A gearbox in a robot arm's forearm tilts the gripper 50 mm further out through two parallel links, and this piece turns the gearbox's motion into theirs. With z outward from the gearbox's face and the origin on its output axis, the drive comes from two 3.6 mm pins at (±9, 0) that reach z = 3.3, round a 6 mm pivot that ends at z = 6.5 and takes a 7 mm washer-head screw; the links have 5.2 mm eyes, 4 mm thick, centred at (0, ±10) with their inner faces at z = 16.5. Travel must end at 62 degrees down and 58 up against a fixed ledge on the gripper's side, 18.5 mm from the axis and 3 mm high, which spans from 21 degrees above the forward line to 25 below it, while the drive's clutch slips at 0.87 N m, or 1.2 at worst.

The links run 16.5 mm away from the gearbox, so the crank has to be tall and stiff against twisting. A hollow cone does that with little plastic: 36 mm across at the rim, 16 mm at the crown, with 1.8 mm walls near the rim. It is moulded in ABS in one piece with its pins.

Two posts rise from the cone's slope to the links' height and end in 5 mm pins, 20 mm apart. Screws in their ends keep the links on. The posts are cored from below, to avoid sink marks.

Inside, a 6.2 mm bore runs on the pivot and two 3.8 mm sockets take the drive pins, which push with 0.87 / 0.018 = 48 N each.

For the end stops, two lugs stand on the rim at top and bottom, 4.5 mm wide and 3 mm high, out to 20.25 mm. The top one meets the ledge at 62 degrees down, the bottom one at 58 up, with about 0.87 / 0.0194 = 45 N when the clutch slips.

The part in FreeCAD (millimetres):

```python
"""Wrist crank. Its z = 0 is the rim, which runs 0.3 mm (HUB_GAP) out from the gearbox's face."""

import math
import FreeCAD as App
import Part
from FreeCAD import Vector

DRAFT, LEAD_IN = 0.6, 0.3
WALL, THIN = 1.8, 1.6
PILOT = 2.1
PLAY = 0.2
DRIVE_PIN = 3.6
DRIVE_R = 9
BOX_THICK = 29
BOX_MID = BOX_THICK / 2
PIVOT_D = 6
HUB_GAP = 0.3
WELL_D = 11.4
WELL_FLOOR = 5.9
HUB_TUBE = 9.4
CRANK_D, CRANK_CROWN, CRANK_H = 36, 16, 14.5
STOP_D, STOP_W, STOP_H = 40.5, 4.5, 3  # over the crank's two stop lugs, their width and their height
PIN_R, PIN_BOSS, PIN_D, LINK_Y, LINK_T = 10, 8, 5, -31, 4
ORIGIN, SIDES = (0, 0), (-1, 1)


def outline(corners, y=0):
    """A closed outline of (x, z) corners, at y."""
    corners = [c for i, c in enumerate(corners) if math.dist(c, corners[i - 1]) > 1e-6]
    points = [Vector(x, y, z) for x, z in corners]
    return Part.Face(Part.makePolygon(points + points[:1]))


def spin(corners, *places):
    """Revolves an (r, z) profile about z, at each place."""
    solid = outline(corners).revolve(Vector(0, 0, 0), Vector(0, 0, 1), 360)
    return [solid.translated(Vector(x, y, 0)) for x, y in places or [ORIGIN]]


def post(d, z0, z1, *places, lead=0, draft=DRAFT):
    """A round boss, d across at its foot z0, with a lead-in at its tip."""
    way, r = math.copysign(1, z1 - z0), d / 2 - abs(z1 - z0) * math.tan(math.radians(draft))
    return spin([(0, z0), (d / 2, z0), (r, z1 - way * lead), (r - lead, z1), (0, z1)], *places)


def bore(d, z0, z1, *places, lead=0, draft=DRAFT):
    """A hole, d across at its mouth z0, with a lead-in there."""
    way, r = math.copysign(1, z1 - z0), d / 2 - abs(z1 - z0) * math.tan(math.radians(draft))
    return spin([(0, z0), (d / 2 + lead, z0), (d / 2, z0 + way * lead), (r, z1), (0, z1)], *places)


def pilot(d, z0, z1, *places):
    """A cored hole for a tapping screw, d across at half its depth."""
    return bore(d + abs(z1 - z0) * math.tan(math.radians(DRAFT)), z0, z1, *places, lead=0.2)


def along_y(corners, y0, y1):
    """Extrudes an (x, z) profile along y."""
    return outline(corners, y0).extrude(Vector(0, y1 - y0, 0))


def stop_lugs():
    """The band across the crank whose two ends are the stop lugs. It narrows by the draft on its way up."""
    inset = STOP_H * math.tan(math.radians(DRAFT))
    w = STOP_W / 2
    band = along_y([(-w, 0), (w, 0), (w - inset, STOP_H), (-w + inset, STOP_H)], -STOP_D, STOP_D)
    return band.common(Part.makeCone(STOP_D / 2, STOP_D / 2 - inset, STOP_H))


def make_wrist_crank():
    r, crown, shoulder, well = CRANK_D / 2, CRANK_CROWN / 2, -LINK_Y - BOX_MID - HUB_GAP, WELL_D / 2 + THIN
    slope = [(r, 0), (r - 0.05, 2), (crown, CRANK_H - 2), (crown - 0.05, CRANK_H)]
    room = [(0, 0), (r - WALL, 0), (r - WALL - 0.05, 1.3), (well + 0.15, CRANK_H - 3.6), (well, WELL_FLOOR - THIN), (0, WELL_FLOOR - THIN)]
    pins = [(0, -PIN_R), (0, PIN_R)]
    sockets = [(-DRIVE_R, 0), (DRIVE_R, 0)]

    crank = spin([(0, 0), *slope, (0, CRANK_H)])[0]
    ribs = []
    for side in SIDES:
        rib = [(side * (r - 1.5), 1), (side * (r - 0.7), 2), (side * (r - 0.8), 3.7), (side * (crown - 0.2), CRANK_H - 0.8), (side * (crown - 1.5), CRANK_H - 0.8), (side * (crown - 1.5), 9)]
        for y in (-3.6, 0, 3.6):
            ribs.append(along_y(rib, y - 0.9, y + 0.9))
    crank = crank.fuse(ribs).removeSplitter()
    crank = crank.fuse(stop_lugs()).removeSplitter()

    # Two posts that carry the wrist links
    crank = crank.fuse(post(PIN_BOSS + 0.2, 2, shoulder, *pins)).removeSplitter()
    crank = crank.fuse(post(PIN_D, shoulder, shoulder + LINK_T + PLAY, *pins, lead=LEAD_IN)).removeSplitter()
    crank = crank.cut(pilot(PILOT, shoulder + LINK_T + PLAY, shoulder - 2.5, *pins))

    # Hollows the hub, and gives it its screw well, its bearing on the pivot and the sockets for the drive pins
    pillars = [Part.makeCone(DRIVE_PIN / 2 + 1.3, DRIVE_PIN / 2 + 1.5, CRANK_H, Vector(x, y, 0)) for x, y in sockets]
    crank = crank.cut(spin(room)[0].cut(pillars))
    crank = crank.fuse(post(HUB_TUBE, WELL_FLOOR - 1, 0)).removeSplitter()
    crank = crank.cut(bore(DRIVE_PIN + 0.2, 0, 6.5, *sockets, lead=LEAD_IN))
    crank = crank.cut(bore(WELL_D, CRANK_H + 0.5, WELL_FLOOR))
    crank = crank.cut(bore(PIVOT_D + 0.2, 0, WELL_FLOOR, lead=LEAD_IN))

    crank = crank.cut(bore(4.8, 2, shoulder - 4, *pins))
    return crank.removeSplitter()


result = make_wrist_crank()
Part.show(result)
```
